- Job: a decorative saddle on a walking toy elephant. It covers a window in the back and spreads the light of a blue lamp.
- Frame: x forward, y from the middle plane, z above the floor, in mm.
- The back is a smooth barrel. Its crest is about 77.5 high at x = −44, 80.8 at x = −16 and 79.2 at x = 4. At z = 68 it is about 28 to each side.
- Window in the back's surface: x −41 to 1 at the crest, and down to y ±26 at z = 71. The lamp's tip is at x = −26.5, z = 78.
- Rear ledge: underside at z = 73.75, edge at x = −44.35, free for y ±5.15.
- Two front ledges: underside at z = 71.35, edge at x = 4.15, free for y from 8 to 14 on each side.
- A cord eye starts at x = 5.
- Under the front ledges lies the gear case, up to z = 68.4. Between them the motor reaches z = 73.3, for y ±7.6.
- Under the rear ledge a screw tube runs across the body at x = −42.7, up to z = 71.3.
- Load: 90 N pull at any edge; drops from 850 mm.
- Fitted once the body is closed, from outside, without tools.
- 200,000 a year.

The lens must pass light, flex once and take a pull, so I mould it in clear PC. It follows the back with a 0.15 mm gap. The wall is 1.9 mm, thinning to 1.3 mm at the front and rear ends.

Diamonds about 0.7 mm high, ridges and studs break up the light and hide the lamp. The scalloped lower edge also serves as the mould's parting line.

A stiff lug, 10 × 2 mm, hooks under the rear ledge first. Two hooks, 6 × 2 mm and tapering to about 4.8 × 1.95 mm at the barb, then snap in front. Each bends 0.65 mm over about 7.3 mm: 1.5 × 2 × 0.65/7.3² = 3.7 % strain, just within the 4 % or so that PC takes once.

A 90 N pull in the middle of the front edge puts 45 N on each hook, about 26 MPa at the barb, with its offset: 45/9.4 + 45 × 1.45/3.05. A corner lies just outside the hooks, so one of them may take about 100 N: 100/9.4 + 100 × 1.45/3.05 = 58 MPa, just under PC's yield of about 62 MPa. This pull sets the thickness: hooks of 1.4 mm would snap in at only 2.6 % strain, but reach some 94 MPa here, one and a half times the yield. Both the snap and the pull at a corner leave little to spare, and must be tested.

The model, in build123d:

```python
"""Saddle lens."""

import math
from functools import cache
from build123d import *

DRAFT = 2  # of the body's skin at the middle plane, in degrees
RIB_DRAFT = 0.6  # default angle of drafted() and pad(); every call here gives its own
SHUT_OFF = 3.2  # of faces where the mould's halves shut on each other
LEAN = math.tan(math.radians(DRAFT))
PAST = 1  # lofts and hooks are drawn this far beyond their ends, then trimmed
FAR = 40  # a depth outside the skin
TORSO = (-16, 50.5, 53.5, 51.5, 33, 29.5, 30.3, 2.2, 2.6, 4.6, 2.4)
HEAD_X, HEAD_Z, HEAD_R = 38.3, 79, 27.3
HEAD = (HEAD_X, HEAD_Z, HEAD_R, HEAD_R, 27.8, HEAD_R, HEAD_R, 2, 2, 2, 2)
CHEEKS = (42, 61.5, 20, 21.5, 28.3, 15.5, 15, 2.3, 3.1, 2.2, 2.3)
BELLY_Z = 23.5
BELLY_BLEND, NECK_BLEND, CHEEK_BLEND = 6, 8, 3.5
VEE_SPREAD = 1.5
LENS_GAP, LENS_WALL, LENS_EDGE = 0.15, 1.9, 1.3  # gap over the skin; wall; wall at the saddle's ends
SADDLE_X = -20
SADDLE_EDGE = [(-44.2, 76.3), (-40.2, 72.6), (-35.7, 69.6), (-30, 68.3), (-23.3, 68), (-16.5, 68), (-9.8, 68.7), (-4.6, 70.8), (-0.3, 74.2), (4, 77.3)]
SADDLE_REAR, SADDLE_FRONT = SADDLE_EDGE[0][0], SADDLE_EDGE[-1][0]
SCALLOP, SADDLE_HEM, OVAL_FULL = 0.75, 1.9, 2.8  # depth of a scallop; the plain strip over them; fullness of the ovals
DIAMOND = (3, 4, 0.8)  # along, across, high
BAND = ((19, 26), (14.6, 21))  # half length and half girth of the two ridges that hold the studs
ROSETTE = ((6.5, 7), (3.4, 3.7))
STUDS, STUD_R, STUD_RISE = 20, 2.1, 0.5
RIDGE_RISE = 0.4
HOOK_BARB, HOOK_NOSE = 0.8, 2.2
SADDLE_HOOKS = [(SADDLE_REAR, -1, -5, 5, 73.6, 2), *[(SADDLE_FRONT, 1, y, y + 6, 71.2, 2) for y in (-14, 8)]]


def grown(face, by):
    return Face(face.outer_wire().offset_2d(by, Kind.INTERSECTION))


def drafted(face, start, end, angle=RIB_DRAFT, plane=Plane.XZ):
    """An outline, true at the depth start, drawn to the depth end; it grows by the angle on the way, or shrinks if that is negative."""
    if angle > 0:
        face, start, end = grown(face, abs(end - start) * math.tan(math.radians(angle))), end, start
    face, way = plane.offset(start) * face, plane.z_dir * (end - start)
    return Solid.extrude_taper(face if face.normal_at().dot(way) > 0 else -face, way, abs(angle)) if angle else Solid.extrude(face, way)


def pad(x0, x1, z0, z1, start, end, angle=RIB_DRAFT, plane=Plane.XZ):
    """A rib or pocket with four drafted sides."""
    return drafted(Pos((x0 + x1) / 2, (z0 + z1) / 2) * oblong(abs(x1 - x0), abs(z1 - z0)), start, end, angle, plane)


def outline(corners):
    """A polygon whose corners (x, y, radius) are rounded."""
    with BuildSketch() as sketch:
        Polygon(*[c[:2] for c in corners], align=None)
        for x, y, radius in corners:
            if radius:
                fillet(sketch.vertices().sort_by_distance((x, y, 0))[0], radius)
    return sketch.face()


def oblong(w, h, radius=0):
    return outline([(x * w / 2, y * h / 2, radius) for x, y in ((-1, -1), (1, -1), (1, 1), (-1, 1))])


def vee(points, normals, high, closed=False):
    """A V-shaped bar along points of a surface: a ridge of that height, or the cutter of a groove if it is negative."""
    path = Edge.make_spline(points, periodic=closed)
    sides = [path.tangent_at(path.param_at_point(p)).cross(n).normalized() * (2 * VEE_SPREAD * abs(high)) for p, n in zip(points, normals)]
    rails = [curve([p + n * up + s * out for p, n, s in zip(points, normals, sides)], closed) for up, out in ((high, 0), (-high, 1), (-high, -1))]
    faces = [Face.make_surface_from_curves(rails[k - 1], rails[k]) for k in range(3)]
    return Solid(Shell(faces + [Face(Wire.make_polygon([rail @ end for rail in rails])) for end in (() if closed else (0, 1))]))


def off_mass(point, mass):
    """How far a point lies outside a rounded mass."""
    x, z, back, front, wide, down, up, along, across, below, above = mass
    dx, dz = point[0] - x, point[2] - z
    terms = ((abs(dx), front if dx > 0 else back, along), (abs(point[1]), wide, across), (abs(dz), *((up, above) if dz > 0 else (down, below))))
    level = sum((d / r) ** n for d, r, n in terms)
    return across * (level - level ** (1 - 1 / across)) / (math.hypot(*(n * (d / r) ** (n - 1) / r for d, r, n in terms)) + 1e-9)


def blend(a, b, radius):
    return min(a, b) - max(radius - abs(a - b), 0) ** 3 / (6 * radius ** 2)


def off_skin(point):
    """How far a point lies outside the right half of the body: torso, head and cheeks, blended and drafted."""
    torso = -blend(-off_mass(point, TORSO), point[2] - BELLY_Z, BELLY_BLEND)
    return blend(torso, blend(off_mass(point, HEAD), off_mass(point, CHEEKS), CHEEK_BLEND), NECK_BLEND) - LEAN * point[1]


def reach(start, way, lift=0):
    """Where a ray from inside comes out, lift above the skin."""
    near, far = 0, 64
    for _ in range(20):
        t = (near + far) / 2
        point = [s + t * w for s, w in zip(start, way)]
        near, far = (t, far) if off_skin(point) < lift else (near, t)
    return Vector(point)


def curve(points, closed=False):
    return Edge.make_spline(points, periodic=closed, parameters=list(range(len(points) + closed)))


def arch(points):
    """A section through the points, shut by its chord."""
    return Wire([curve(points), Edge.make_line(points[-1], points[0])])


def over_back(x, angle, lift):
    """A point above the back, at an angle from upright."""
    point = reach((x, 0, TORSO[1]), (0, -abs(math.sin(angle)), math.cos(angle)), lift)
    return Vector(point.X, math.copysign(point.Y, angle), point.Z)


def saddle_inside(x, angle):
    return over_back(x, angle, LENS_GAP)


def saddle_outside(x, angle):
    return over_back(x, angle, LENS_GAP + LENS_WALL - (LENS_WALL - LENS_EDGE) * ((x - SADDLE_X) / (SADDLE_FRONT - SADDLE_X)) ** 6)


def on_saddle(x, girth, lift=0):
    """Point and normal of the saddle's face, girth mm round from its crest."""
    angle = girth / (TORSO[6] + 3)
    normal = (saddle_outside(x + 1, angle) - saddle_outside(x - 1, angle)).cross(saddle_outside(x, angle + 0.06) - saddle_outside(x, angle - 0.06)).normalized()
    return saddle_outside(x, angle) + normal * lift, normal


def saddle_form(face):
    """The solid under the saddle's inside or outside."""
    first, last = SADDLE_REAR - PAST, SADDLE_FRONT + PAST
    return Solid.make_loft([arch([face(first + (last - first) * i / 12, math.radians(9 * k)) for k in range(-9, 10)]) for i in range(13)])


def saddle_region(flare=-0.7):
    """All that lies above the saddle's scalloped edge; its ends lean out by the flare."""
    with BuildSketch() as edge:
        with BuildLine():
            for a, b in zip(SADDLE_EDGE, SADDLE_EDGE[1:]):
                SagittaArc(a, b, -SCALLOP)
            Polyline(SADDLE_EDGE[-1], (SADDLE_FRONT + flare, 100), (SADDLE_REAR - flare, 100), SADDLE_EDGE[0])
        make_face()
    return drafted(edge.face(), -FAR - 10, FAR + 10, 0)


def oval_level(x, girth, half):
    return (abs((x - SADDLE_X) / half[0]) ** OVAL_FULL + abs(girth / half[1]) ** OVAL_FULL) ** (1 / OVAL_FULL)


def saddle_oval(half, count):
    """Evenly spaced places (x, girth) on an oval round the saddle's middle."""
    turns = [2 * math.pi * k / 48 for k in range(48)]
    rays = [(half[0] * math.sin(t), half[1] * math.cos(t)) for t in turns]
    ring = Edge.make_spline([Vector(u, v) / oval_level(SADDLE_X + u, v, half) for u, v in rays], periodic=True)
    return [(SADDLE_X + p.X, p.Y) for p in (ring @ (k / count) for k in range(count))]


def saddle_cuts():
    """Diamonds, ridges and studs on the saddle's face."""
    along, across, high = DIAMOND
    shapes = [vee(*zip(*[on_saddle(*place) for place in saddle_oval(half, 28)]), RIDGE_RISE, True) for half in BAND + ROSETTE]
    for place in saddle_oval([(a + b) / 2 for a, b in zip(*BAND)], STUDS):
        point, normal = on_saddle(*place, STUD_RISE - STUD_R)
        shapes.append(Solid.make_sphere(STUD_R, Plane(point, z_dir=normal), angle1=35))
    base = [Vector(along / 2 - 0.04, 0), Vector(0, across / 2 - 0.05), Vector(0.04 - along / 2, 0), Vector(0, 0.05 - across / 2)]
    diamond = Solid(Shell([Face(Wire.make_polygon(base))] + [Face(Wire.make_polygon([base[k - 1], base[k], (0, 0, high)])) for k in range(4)]))
    for row in range(-17, 18):
        for column in range(-8, 9):
            x, girth = SADDLE_X + along * (column + row % 2 / 2), across * row / 2
            tips = [(x + tip.X, girth + tip.Y) for tip in base]
            sides = lambda half, margin: [oval_level(*tip, [h + margin for h in half]) > 1 for tip in tips]
            if not (all(sides(BAND[0], -0.45)) or (not any(sides(BAND[1], 0.45)) and all(sides(ROSETTE[0], -0.45)))):
                continue
            point, normal = on_saddle(x, girth, -0.13)
            edge = [a[1] + (b[1] - a[1]) * (x - a[0]) / (b[0] - a[0]) for a, b in zip(SADDLE_EDGE, SADDLE_EDGE[1:]) if a[0] <= x < b[0]]
            if edge and SADDLE_REAR + 1.6 < x < SADDLE_FRONT - 1.6 and point.Z > edge[0] + SADDLE_HEM:
                shapes.append(Plane(point, x_dir=Vector(1, 0, 0) - normal * normal.X, z_dir=normal) * diamond)
    return shapes


def hook(face, way, top, catch, start, end, thick, plane, rise=0):
    """A snap hook. Its outer face stands at face and looks toward way; its barb bears upward at catch."""
    corners = [(-0.1, top), (0, catch), (HOOK_BARB, catch), (HOOK_BARB, catch - 0.4), (-0.3, catch - HOOK_NOSE), (-thick + 0.1, catch - HOOK_NOSE), (-thick - 0.15, top + rise)]
    with BuildPart() as arm:
        add(drafted(outline([(face + way * u, z, 0) for u, z in corners]), start - PAST, end + PAST, 0, plane))
        add(pad(face - 3, face + 3, start, end, -top - rise - PAST, HOOK_NOSE + PAST - catch, -SHUT_OFF, Plane((0, 0, 0), plane.x_dir, (0, 0, -1))), mode=Mode.INTERSECT)
    return arm.part


@cache
def saddle_hooks():
    """Each ends in the middle of the lens's wall."""
    middle = saddle_form(lambda x, angle: over_back(x, angle, LENS_GAP + LENS_EDGE / 2))
    return [hook(x, way, on_saddle(x, 0)[0].Z, catch, -y1, -y0, thick, Plane.XZ) & middle for x, way, y0, y1, catch, thick in SADDLE_HOOKS]


@cache
def saddle_skin():
    with BuildPart() as skin:
        add(saddle_form(saddle_outside))
        add(saddle_region(), mode=Mode.INTERSECT)
        add(saddle_cuts())
    return skin.part


with BuildPart() as saddle:
    add(saddle_skin())
    add(saddle_form(saddle_inside), mode=Mode.SUBTRACT)
    add(saddle_hooks())

result = saddle.part
```
